- Guides cover film from its roll down toward a tape track. The film slides over it and turns downward.
- Stands out square from an upright aluminium plate 10 mm thick, which has an M8 thread right through.
- The film's rear edge runs 108 mm from the plate. Films are up to 66 mm wide.
- An adjustable edge stop, 14 mm long, shares this part behind the film.
- Film tension is about 2 N, so 4 N at most on the part. The film must not wander, so it should stay straight within 0.1 mm.
- 200 a year, used indoors.

A smooth round bar is enough, since the film is light and slides slowly. I use drawn 6061 bar of 15 mm at its full diameter, so the surface that the film touches needs no turning. Only the ends are worked.

The widest film ends 174 mm from the plate. A length of 208 mm leaves 34 mm beyond it.

At 4 N in the middle of the widest film, 141 mm out, the bar bends by 4 × 141³ / (3 × 69,000 × 2,485) = 0.02 mm there.

The rear end is tapped M8, 18 mm deep, for a stud into the plate. The bar's full end face then seats on the plate and sets it square. The front end has an M6 thread: a screw in it lets the rod be run in tight without a tool gripping the surface that the film slides on.

The part in OpenSCAD (millimetres):

```openscad
// Upper rod.

$fn = 96;

PITCH = [[6, 1], [8, 1.25]];  // ISO 261 coarse
UPPER_ROD_D = 15;
UPPER_ROD_L = 208;
STUB_L = 9.5;  // the stud stands out so far from the rear end, into the plate
ROD_STUD = 8;
ROD_STUD_L = 25;
edge = 0.5;
eps = 0.01;

function pitch(m) = lookup(m, PITCH);

// A turned rod along z from the origin, with both ends chamfered.
module turned_rod(d, length) {
    rotate_extrude()
        polygon([
            [0, 0], [d / 2 - edge, 0], [d / 2, edge],
            [d / 2, length - edge], [d / 2 - edge, length], [0, length]
        ]);
}

// Blind tapped hole, down from the origin: the tap drill goes three pitches deeper, and ends in its point.
module tap(m, depth) {
    r = (m - pitch(m)) / 2;
    floor_z = -depth - 3 * pitch(m);
    rotate_extrude()
        polygon([
            [0, eps], [m / 2, eps], [m / 2, -depth], [r, -depth],
            [r, floor_z], [0, floor_z - 0.6 * r]
        ]);
}

difference() {
    turned_rod(UPPER_ROD_D, UPPER_ROD_L);
    rotate([180, 0, 0])
        tap(ROD_STUD, ROD_STUD_L - STUB_L + 2 * pitch(ROD_STUD));
    translate([0, 0, UPPER_ROD_L])
        tap(6, 10);  // it is run in by a screw in this end
}
```
